A paraplegic wearer cannot feel his shin being pressed, so the hard shin guard of his exoskeleton needs a soft lining. Distances are from the guard's outer upright edge and its mid-height.

- Guard: a plastic shell 184 mm high and about 67 mm round its inner face. It is flat for 17 mm, turns 41° towards the leg on a 38.5 mm inside radius, and runs straight for 22 mm.
- Four rivet caps, 9 mm across and 1.1 mm high, stand on the face 12 mm from the edge, at heights of ±32 and ±56 mm.
- Under each cap lies an 18 mm disc of hook tape, 1 mm thick.
- Load: up to 474 N from the shin.
- It must come off for washing, without tools.
- Twenty a year.

The lining must spread 474 N and keep the shin off the rivets. A single sheet of 6 mm foam covers the guard's whole inner face, 184 mm high and about 67 mm round. Seen along the shin's push, the curved pad is only 55 mm wide. If the whole pad bears, the pressure is 474/(184 × 55) = 0.047 N/mm², or 47 kPa.

It is cut flat by laser and shaped over a form to the guard's curve, so it does not try to spring off. The corners have a 10 mm radius, which leaves no sharp point to lift or rub.

Four 10 mm holes clear the 9 mm caps, which then lie about 4 mm below the surface. On their discs the caps stand 2.1 mm off the guard, so the pressed foam must stay thicker than that. A soft cushion foam would squash flat at 47 kPa and let the shin on to them. The pad needs a closed-cell polyethylene or EVA foam that takes at least 100 kPa to squash to half its thickness, which still leaves 3 mm. Round each hole the foam's loop backing meets the outer part of the hook disc. These four rings hold the pad, and it peels off for washing.

CAD program (CadQuery, mm):

```python
"""Shin pad. Z is up from the guard's mid-height; the guard's outer edge is at Y = 52 and its inner face at X = -65, with the leg towards +X."""

import math
import cadquery as cq

BRACE_T = 3
PAD_T = 6
SHIN_Y = -152
SHIN_SCREW_Z = -62
SHIN_X = -68

GUARD_START = (SHIN_X + BRACE_T / 2, 52)
GUARD_CORNER = (SHIN_X + BRACE_T / 2, 84)
GUARD_END = (SHIN_X + 26, 112)
GUARD_R = 40
GUARD_H, GUARD_Y = 184, -196
GUARD_RIVETS = [(-SHIN_SCREW_Z + 2, h * (SHIN_Y - GUARD_Y) + s * 12) for s in (-1, 1) for h in (-1, 1)]

# The guard's line runs along +Y, then bends towards the leg
TURN = math.atan2(GUARD_END[0] - GUARD_CORNER[0], GUARD_END[1] - GUARD_CORNER[1])
BEND_X = GUARD_CORNER[0] + GUARD_R
BEND_Y = GUARD_CORNER[1] - GUARD_R * math.tan(TURN / 2)


def side(d):
    """Points of the line that runs d to the leg's side of the guard's line: start, bend (start, middle, end) and end."""
    r = GUARD_R - d
    bend = [(BEND_X - r * math.cos(a), BEND_Y + r * math.sin(a)) for a in (0, TURN / 2, TURN)]
    end = (GUARD_END[0] + d * math.cos(TURN), GUARD_END[1] - d * math.sin(TURN))
    return [(GUARD_START[0] + d, GUARD_START[1]), *bend, end]


a = side(BRACE_T / 2)
b = side(BRACE_T / 2 + PAD_T)

pad = (
    cq.Workplane("XY")
    .workplane(offset=-GUARD_H / 2)
    .moveTo(*a[0])
    .lineTo(*a[1])
    .threePointArc(a[2], a[3])
    .lineTo(*a[4])
    .lineTo(*b[4])
    .lineTo(*b[3])
    .threePointArc(b[2], b[1])
    .lineTo(*b[0])
    .close()
    .extrude(GUARD_H)
)

# Rounded corners: the four short edges across the pad's thickness
pad = pad.edges().filter(lambda e: abs(e.Length() - PAD_T) < 1e-3).fillet(10)

rivets = (
    cq.Workplane("YZ", origin=(SHIN_X, 0, 0))
    .pushPoints(GUARD_RIVETS)
    .circle(10 / 2)
    .extrude(BRACE_T + PAD_T)
)

result = pad.cut(rivets)
```
